A circuit breaker's drive box is open at the front, and 2,000 covers a year must keep fingers off the mechanism, come off only with a tool, be earthed through their screws, and carry a fascia and a rating plate but no working load. With x from the middle, z from the mounting face and depth from the frame's front face, the frame is 604 mm wide, its front flanges cover z 0 to 30, save for a gap at x -68 to 100, and 415 to 443.5, its side walls start 11.5 mm back, two M8 screws sit at (±286, 17), two headed M6 posts stand on the roof at x ±32, 18.5 mm back, and a conduit elbow stands there at x 76 to 140, from 8.5 mm back. The fascia's six 3.5 mm screws, at x ±138 and z 45, 225 and 400, need 2 mm of setting up or down, the plate's 3.2 mm rivets lie at (-232 ±57, 365 ±38), and flags, buttons and handle fill x -124 to 94, z 52 to 380.

With no working load, the cover only has to be stiff enough to handle. I take 1.5 mm steel DC01, which is soft enough for tight bends. It is laser-cut, bent three times and powder-coated, with bare patches under the screws that earth it.

The side flanges close the gap to the side walls up to 0.5 mm, and stiffen the upright edges. They run from z 30.5 to 414.5, between the frame's own flanges.

On top, a lip lies on the roof, and ends 0.5 mm short of the conduit elbow. Its middle is a tongue, 88 mm wide and 28 deep, with two slots open to the rear. They slide under the posts' heads, so only the two lower screws, in 9 mm holes, have to come out.

An opening of 230 x 356 mm clears flags, buttons and handle by at least 4 mm. The fascia's holes are upright slots, 3.8 x 7.8 mm, for its setting.

The part in FreeCAD (millimetres):

```python
"""Front cover. y runs back from its own front face, which lies 1.5 in front of the frame's."""

import FreeCAD as App
import Part
from FreeCAD import Vector

CLEAR = {3: 3.4, 4: 4.5, 5: 5.5, 6: 6.6, 8: 9, 10: 11, 12: 13.5, 16: 17.5}
SIDES = (-1, 1)
WIDTH = 604
HEIGHT = 445
COVER_T = 1.5
HALF = WIDTH / 2
TOP = HEIGHT - COVER_T
SILL_Z, BROW_Z = 30, 415  # edges of the front flanges
SIDE_FRONT = 13
COVER_SCREWS = [(s * 286, 17) for s in SIDES]
COVER_LIP, COVER_TONGUE, COVER_RELIEF = 9.5, (88, 28), 2
COVER_OPENING_AT, COVER_OPENING = (-13, 214), (230, 356)  # behind the fascia
POSTS = [(s * 32, 20) for s in SIDES]
FASCIA_SCREWS, FASCIA_SETTING = [(s * 138, z) for z in (45, 225, 400) for s in SIDES], 2  # slots let the fascia be set up or down to the buttons
RATING_AT = (-232, 365)
RATING = (122, 84)
RIVETS = [(sx * (RATING[0] / 2 - 4), sz * (RATING[1] / 2 - 4)) for sx in SIDES for sz in SIDES]


def block(x, y, z):
    """A box between three pairs of limits."""
    return Part.makeBox(abs(x[1] - x[0]), abs(y[1] - y[0]), abs(z[1] - z[0]), Vector(min(x), min(y), min(z)))


def rounded(box, radius, *middles):
    """Rounds the edges of a box that have their middles at these points."""
    edges = [e for e in box.Edges if any(e.CenterOfMass.distanceToPoint(m) < 0.001 for m in middles)]
    return box.makeFillet(radius, edges)


def slot(a, b, d, way):
    """A slot of width d between two centres, extruded along way."""
    along = (b - a).normalize() * (d / 2)
    side = along.cross(way).normalize() * (d / 2)
    wire = Part.Wire([
        Part.Arc(a + side, a - along, a - side).toShape(),
        Part.LineSegment(a - side, b - side).toShape(),
        Part.Arc(b - side, b + along, b + side).toShape(),
        Part.LineSegment(b + side, a + side).toShape(),
    ])
    return Part.Face(wire).extrude(way)


def hole(d, x, z):
    """A hole through the front sheet."""
    return Part.makeCylinder(d / 2, t, Vector(x, 0, z), Vector(0, 1, 0))


t, low, high = COVER_T, SILL_Z + 0.5, BROW_Z - 0.5
tongue, reach, flange = COVER_TONGUE[0] / 2, COVER_TONGUE[1], SIDE_FRONT - 0.5

# front sheet, bent back along the top
outer = rounded(block((-HALF, HALF), (0, reach), (1, HEIGHT)), 2 * t, Vector(0, 0, HEIGHT))
inner = rounded(block((-HALF - 1, HALF + 1), (t, reach + 1), (0, TOP)), t, Vector(0, t, TOP))
cover = outer.cut(inner)
for s in SIDES:
    cover = cover.cut(block((s * tongue, s * HALF), (COVER_LIP, reach), (TOP, HEIGHT)))
    cover = cover.cut(block((s * (HALF - 3 * t), s * HALF), (0, t), (low - COVER_RELIEF, high + COVER_RELIEF)))

# side flanges
middle = (low + high) / 2
outer = rounded(block((-HALF, HALF), (0, flange), (low, high)), 2 * t,
                *[Vector(s * HALF, 0, middle) for s in SIDES])
inner = rounded(block((-HALF + t, HALF - t), (t, flange + 1), (low - 1, high + 1)), t,
                *[Vector(s * (HALF - t), t, middle) for s in SIDES])
cover = cover.fuse(outer.cut(inner)).removeSplitter()

# openings in the front
x, z = COVER_OPENING_AT
u, v = COVER_OPENING[0] / 2, COVER_OPENING[1] / 2
cuts = [rounded(block((x - u, x + u), (0, t), (z - v, z + v)), 6,
                *[Vector(x + sx * u, t / 2, z + sz * v) for sx in SIDES for sz in SIDES])]
cuts += [hole(CLEAR[8], x, z) for x, z in COVER_SCREWS]
cuts += [slot(Vector(x, 0, z - FASCIA_SETTING), Vector(x, 0, z + FASCIA_SETTING), 3.8, Vector(0, t, 0))
         for x, z in FASCIA_SCREWS]
cuts += [hole(3.3, RATING_AT[0] + u, RATING_AT[1] + v) for u, v in RIVETS]

# the tongue slides under the heads of the post screws
cuts += [slot(Vector(x, y, TOP), Vector(x, 2 * reach - y, TOP), CLEAR[6], Vector(0, 0, t)) for x, y in POSTS]

result = cover.cut(cuts).removeSplitter()
Part.show(result)
```
